A small motor that feeds balls in a launcher needs a part that ties it to two posts, so that motor and pinion can be put together on the bench. The motor's 24.4 mm can has a 6.4 mm centring boss, 1.7 mm high, and two M3 threads 17 mm apart and 4 mm deep; the posts stand 34 mm apart on the same line, symmetrical about the motor's axis, and take 2.9 mm screws. The part lies in a panel opening 26 x 43 mm with R12 corners, 3 mm deep, level with the posts' faces; the motor weighs 52 g and turns with up to 9 mN m, in both directions, and 5,000 are needed each year.

The torque is tiny: 9 N mm over holes 17 mm apart is half a newton at each screw. What counts is that the motor sits on its axis, since a pinion runs on its spindle. So the part is a flat ABS moulding with a 6.5 mm hole that fits the motor's boss to 0.1 mm, and four 3.2 mm holes in one line, the inner pair for the motor and the outer for the posts. The outer holes leave the posts' screws 0.15 mm of play each way, and the boss has 0.05 mm, so the pinion could stand 0.2 mm too near its gear. With 20 degree teeth that takes 2 x 0.2 x tan 20° = 0.15 mm, and the gears have only 0.14 mm of backlash. So the motor is held away from the gear while the posts' screws are tightened, which leaves 0.21 to 0.29 mm.

It is 2.5 mm thick. An M3 x 6 screw with a 0.5 mm spring washer then reaches 3 mm into the motor, and the 4 mm threads leave it a millimetre. The outline, 25 x 42 mm with R11.5 corners, stays 0.5 mm clear of the opening all round. With no ribs or bosses the mould is simple, and the piece is gated at its edge, away from both seats.

The part in FreeCAD (millimetres):

```python
"""Motor bracket. The y axis is the motor's; the posts' faces lie at y = 75, and the motor's face at y = 72.5."""

import FreeCAD as App
import Part
from FreeCAD import Vector

WALL = 2.5
SCREW_HOLE = 3.2
PANEL_BACK_Y = 75
BRACKET_SCREWS = 34
MOTOR_D = 24.4
MOTOR_HOLES = 17
MOTOR_BOSS_D = 6.4

width = MOTOR_D + 0.6
height = BRACKET_SCREWS + 8
toward_motor = Vector(0, -1, 0)

bracket = Part.makeBox(width, WALL, height, Vector(-width / 2, PANEL_BACK_Y - WALL, -height / 2))
corners = [e for e in bracket.Edges if abs(e.BoundBox.YLength - WALL) < 0.01]
bracket = bracket.makeFillet(11.5, corners)

holes = [Part.makeCylinder(MOTOR_BOSS_D / 2 + 0.05, WALL, Vector(0, PANEL_BACK_Y, 0), toward_motor)]
for s in (-1, 1):
    for pitch in (MOTOR_HOLES, BRACKET_SCREWS):
        holes.append(Part.makeCylinder(SCREW_HOLE / 2, WALL, Vector(0, PANEL_BACK_Y, s * pitch / 2), toward_motor))
bracket = bracket.cut(holes)

result = bracket
Part.show(result)
```
